Water for a robot's mist unit is stored in this tank: 20 ml or more, 100,000 a year. x and y are from the body's centre, z from the floor.

A separate cover closes it at z = 52.4 and must be joined for good, watertight. An 8 mm cotton wick stands at (0, -90.5), pushed up by a spring 7 across and 4 high. Water is poured in at (-32, -48), where a thumb pushes a plug with perhaps 30 N. Rests below at (-32, -48) and (-35, -100) end at z = 37.8. Two posts at (35.5, -94) and (-47.5, -72) end at z = 50.8 and take 2.3 screws.

Stay within 116 of the body's centre, and clear of a gearbox at x = -20.5 to 58, y = -79 to -53, its lug at x = 35 to 43, y = -83, and a round housing up to z = 33.2 within 26.3 of (0, -66).

The gearbox lies between wick and filler, so the tank is L-shaped: a bar 72 x 25 mm under the mist port and a lobe 19.5 mm wide that runs back to the filler. With 13 mm of depth it holds about 25 ml.

PP takes no harm from standing water, and it can be welded to a cover of the same plastic. The walls are 1.5 mm at the rim, where the cover's tongue melts in.

The wick should drink the last drops, yet a spring must sit under it. So the spring lies in a sump below the floor, and the wick's foot is level with the floor. The sump ends at z = 33.8, 0.6 mm above the round housing. Four ribs keep the wick upright, with gaps for water.

The floor lies on the two rests, one right under the filler, so the thumb's push does not bend the ears. These carry the screws.

The part in CadQuery (millimetres):

```python
"""Tank."""

import math
import cadquery as cq

DRAFT, RIB_DRAFT = 1, 0.6
THIN = 1.6
PLAY = 0.2
CLEAR = 2.6
MIST_AT = (0, -90.5)
EAR_D = 7
TANK_XS, TANK_YS, TANK_Z = (-42, -22.5, 30), (-107, -82, -39), (37.8, 52.4)
TANK_EARS = (35.5, -94), (-47.5, -72)
WICK_D = 8
SPRING_L = 4
WICK_Z = TANK_Z[0] + THIN


def lean(height, angle=DRAFT):
    return abs(height) * math.tan(math.radians(angle))


def peg(d, z, length):
    """A boss or core pin under the mist port, d across at z, that narrows downward."""
    return cq.Workplane(
        obj=cq.Solid.makeCone(d / 2, d / 2 - lean(length), length, cq.Vector(*MIST_AT, z), cq.Vector(0, 0, -1))
    )


def tank_outline(z, inset):
    """A bar under the mist port, with a lobe that reaches back to the filler."""
    (x0, x1, x2), (y0, y1, y2) = TANK_XS, TANK_YS
    x0, x1, x2 = x0 + inset, x1 - inset, x2 - inset
    y0, y1, y2 = y0 + inset, y1 - inset, y2 - inset
    r, inner_r = 6 - inset, 2 + inset
    return (
        cq.Workplane("XY", origin=(0, 0, z))
        .moveTo(x0 + r, y0)
        .lineTo(x2 - r, y0)
        .tangentArcPoint((x2, y0 + r), relative=False)
        .lineTo(x2, y1 - r)
        .tangentArcPoint((x2 - r, y1), relative=False)
        .lineTo(x1 + inner_r, y1)
        .tangentArcPoint((x1, y1 + inner_r), relative=False)
        .lineTo(x1, y2 - r)
        .tangentArcPoint((x1 - r, y2), relative=False)
        .lineTo(x0 + r, y2)
        .tangentArcPoint((x0, y2 - r), relative=False)
        .lineTo(x0, y0 + r)
        .tangentArcPoint((x0 + r, y0), relative=False)
        .close()
    )


low, rim = TANK_Z
tank = tank_outline(rim - THIN, 0).extrude(low - (rim - THIN), taper=DRAFT)

flange = tank_outline(rim - THIN, 0).extrude(THIN)
for x, y in TANK_EARS:
    ear = (
        cq.Workplane("XY", origin=(x - math.copysign(5, x), y, rim - THIN))
        .slot2D(10 + EAR_D, EAR_D)
        .extrude(THIN)
    )
    flange = flange.union(ear)
tank = tank.union(flange)
tank = tank.cut(tank_outline(rim, THIN - 0.1).extrude(low + THIN - rim, taper=DRAFT))

# the spring lies in a sump, so that the wick reaches the floor
tank = tank.union(peg(WICK_D + 2 * THIN, low, SPRING_L))
tank = tank.cut(peg(WICK_D + PLAY, WICK_Z, SPRING_L))

# ribs that guide the wick; water passes between them
ribs = (
    cq.Workplane("XY", origin=(*MIST_AT, low + THIN))
    .polarArray(WICK_D / 2 + 1.45, 45, 360, 4)
    .rect(2.4, 1.3)
    .extrude(rim - 2.5 - (low + THIN), taper=RIB_DRAFT)
)
tank = tank.union(ribs)

ear_holes = (
    cq.Workplane("XY", origin=(0, 0, rim - 2 * THIN))
    .pushPoints(TANK_EARS)
    .circle(CLEAR / 2)
    .extrude(3 * THIN)
)
result = tank.cut(ear_holes)
```
